This part closes one end of a worm shaft's bore and takes the shaft's thrust there. Distances run along the worm's axis from the middle of the gear.

The aluminium housing ends in a flat face at 52 mm, with a 32 mm bore and four M4 threads, 9 deep, on a 35 mm square. In the bore, the angular contact bearing's outer ring (32 outside) ends at 50. A 0.5 mm shim ring, 22 × 32, lies against it to set the play. The inner ring and shaft turn and must touch nothing. At full steering load the thrust is 2.85 kN outwards.

The worm's end, at 50, has a 5 mm hexagon socket, which a mechanic must reach from outside to steer a dead machine. Otherwise the grease stays in. A square window of 44 mm with 4.5 mm corner radii surrounds the place. We build 80 a year.

A square flange with a short pilot does it, milled from an aluminium block.

The pilot is 31.96 mm across and 1.5 high. From the face at 52 it reaches 50.5, just where the shim ends, so the thrust goes from bearing through shim into the cap. It is hollowed to 26 mm, so it presses only on the outer ring's side and leaves shaft and inner ring free.

The flange is 43 mm square, which leaves 0.5 mm all round in the window. Thrust puts 2.85 / 4 = 0.71 kN on each M4 screw. With about 10 mm between the pilot and a screw, a 5 mm flange bends at roughly 75 MPa, well inside what 6061-T6 bears.

An 8 mm hole in the middle lets a 5 mm hexagon key through to the worm. A push-in plug shuts it the rest of the time. A thin film of flange sealant that stays soft, between flange and housing, keeps the grease from creeping out past the pilot.

The part in FreeCAD (millimetres):

```python
"""Worm cap. z = 0 is the housing's face, 52 from the middle of the gear, and z points outwards."""

import FreeCAD as App
import Part
from FreeCAD import Vector

CLEAR = {3: 3.4, 4: 4.5, 5: 5.5, 6: 6.6, 8: 9, 10: 11, 12: 13.5}  # clearance holes, ISO 273
CORNERS = {"front left": (-1, -1), "front right": (1, -1), "rear right": (1, 1), "rear left": (-1, 1)}
WORM_BEARING = (15, 32, 9)
CAP_PILOT = 1.5
CAP = 43
CAP_T = 5
CAP_SCREWS = 35
CAP_RECESS = 26
CAP_PORT = 8
SPIGOT_PLAY = 0.04


def square(side):
    return [(sx * side / 2, sy * side / 2) for sx, sy in CORNERS.values()]


def holes(points, d, depth):
    return [Part.makeCylinder(d / 2, depth, Vector(x, y, 0)) for x, y in points]


def worm_flange(thickness):
    """A square flange on z = 0 whose pilot holds the worm bearing's outer ring."""
    flange = Part.makeBox(CAP, CAP, thickness, Vector(-CAP / 2, -CAP / 2, 0))
    flange = flange.makeFillet(4, [e for e in flange.Edges if e.BoundBox.ZLength > thickness / 2])
    base = Vector(0, 0, -CAP_PILOT)
    pilot = Part.makeCylinder((WORM_BEARING[1] - SPIGOT_PLAY) / 2, CAP_PILOT, base)
    pilot = pilot.cut(Part.makeCylinder(CAP_RECESS / 2, CAP_PILOT, base))
    flange = flange.fuse(pilot).removeSplitter()
    return flange.cut(holes(square(CAP_SCREWS), CLEAR[4], thickness))


cap = worm_flange(CAP_T)
cap = cap.cut(Part.makeCylinder(CAP_PORT / 2, CAP_PILOT + CAP_T, Vector(0, 0, -CAP_PILOT)))

result = cap
Part.show(result)
```
